We need the front of a flameproof camera pod: it holds the window and closes the tube. It comes off for service and must not loosen by itself.

Datum: the tube's front end face.
- Tube: 129 mm outside. Its mouth is 125 mm wide for 3 mm, then M124 x 1.5 for 13 mm, then a 4 mm relief. An O-ring of 2 mm cord seals it.
- Window: toughened glass, 90 mm across and 8 mm thick, put in from behind and bonded.
- A plastic ring, M94 x 1.5 and 8 mm long, holds the glass from behind.
- A ring light, 76 mm across, shines through the glass from close behind it.

The pod is tested at 15 bar and stands in rain and sun. Yearly need: 120.

Pressure pushes the glass forward with 1.5 MPa x 6,360 mm² = 9.5 kN. So the glass goes in from behind and bears on a solid lip, not on a thread. The lip is 4 mm thick and overlaps the glass by 6 mm all round. It sees about 50 MPa in bending, far below the yield of 6061-T6. Its 78 mm opening lets the whole ring light through.

The bezel screws into the tube with 13 mm of thread, eight full turns. The O-ring lies in a 3 mm relief behind the thread.

The 134 mm flange covers the tube's end. Its front has two 5 mm holes for a pin spanner. An M3 set screw passes through the flange and bears on the tube's end face, which locks the thread.

It is turned from hollow bar, which saves boring out the middle, and clear anodised.

The part in build123d (millimetres):

```python
"""Camera bezel, from the thread's tip, z = 0, to its front, z = 26; the tube's front end face lies at z = 16."""

import math
from itertools import accumulate
from build123d import *

FLAME_GAP = 0.1
GROOVE_DEEP = 1.55
DOWN = (Align.CENTER, Align.CENTER, Align.MAX)


def polar(r, angle):
    return r * math.cos(math.radians(angle)), r * math.sin(math.radians(angle))


def circle_of(count, diameter, start=0):
    return [polar(diameter / 2, start + 360 * k / count) for k in range(count)]


CAP_SEAT = 3
CAP_THREAD = 13
LOCK_SCREW = (3, 8)


def screwed_plug(thread):
    """Steps of a screwed cover from its shoulder to its tip; the O-ring lies in the thread's relief."""
    return [(thread + 1 - FLAME_GAP - 2 * GROOVE_DEEP, CAP_SEAT), (thread, CAP_THREAD)]


def length(steps):
    return sum(step[1] for step in steps)


POD_D = 134
POD_TUBE_D = 129
POD_THREAD = 124
BEZEL_T = 10
WINDOW_T = 8
WINDOW_LIP = 4
PLUG_BORE = 112
CAP_SPANNER = (5, 4)
CAMERA_WINDOW = 90
WINDOW_THREAD_OVER = 4
WINDOW_LAP = 6


def on(points, z=0):
    return [Pos(x, y, z) for x, y in points]


def half_section(outside, bore=None, edge=0.5, lip_edge=0):
    """Half section of a turned piece from z = 0 up. A step is (diameter, length), or (diameter, length, end diameter) for a cone.
    Outer corners get a lead-in chamfer, but for the lips of grooves; on the outside these are broken by lip_edge."""
    def line(steps, out, at_lip):
        corners = []
        for k, (step, z) in enumerate(zip(steps, accumulate([0] + [s[1] for s in steps]))):
            lips = [0 <= k + 2 * w < len(steps) and out * steps[k + w][0] < out * step[0] <= out * steps[k + 2 * w][0] + 1 for w in (-1, 1)]
            low, high = (at_lip if lip else edge for lip in lips)
            corners += [(Vector(step[0] / 2, z), low), (Vector(step[2 if len(step) > 2 else 0] / 2, z + step[1]), high)]
        return corners

    corners = line(outside, 1, lip_edge) + line(bore or [(0, length(outside))], -1, 0)[::-1]
    corners = [c for c, before in zip(corners, corners[-1:] + corners) if (c[0] - before[0]).length > 1e-6]
    points = []
    for k, (p, most) in enumerate(corners):
        a, b = p - corners[k - 1][0], corners[(k + 1) % len(corners)][0] - p
        size = min(most, round(0.6 * min(a.length, b.length), 1))
        if p.X > 0 and size > 0.2 and a.normalized().cross(b.normalized()).Z > 0.9999:
            points += [p - a.normalized() * size, p + b.normalized() * size]
        else:
            points.append(p)
    return Plane.XZ * Face(Wire.make_polygon(points))


def drill(places, d, depth):
    with Locations(*places):
        Cylinder(d / 2, depth, align=DOWN, mode=Mode.SUBTRACT)


POD_LOCK = (0, -(POD_TUBE_D + POD_THREAD + 1) / 4)
POD_PLUG, POD_SPANNER = screwed_plug(POD_THREAD), circle_of(2, POD_THREAD - 8)
BEZEL_H = length(POD_PLUG) + BEZEL_T
BEZEL_SKIRT = BEZEL_H - WINDOW_LIP - 2 * WINDOW_T
window = CAMERA_WINDOW

with BuildPart(mode=Mode.PRIVATE) as bezel:
    revolve(half_section([*POD_PLUG[::-1], (POD_D, BEZEL_T - 1.5), (POD_D, 1.5, POD_D - 3)],
                         [(PLUG_BORE, BEZEL_SKIRT), (window + WINDOW_THREAD_OVER, WINDOW_T - 1), (window + WINDOW_THREAD_OVER + 1, 3),
                          (window + 2, WINDOW_T - 2), (window - 2 * WINDOW_LAP, WINDOW_LIP)], 0.8), Axis.Z)
    drill(on(POD_SPANNER, BEZEL_H), *CAP_SPANNER)
    drill(on([POD_LOCK], BEZEL_H), LOCK_SCREW[0], BEZEL_T)

result = bezel.part
```
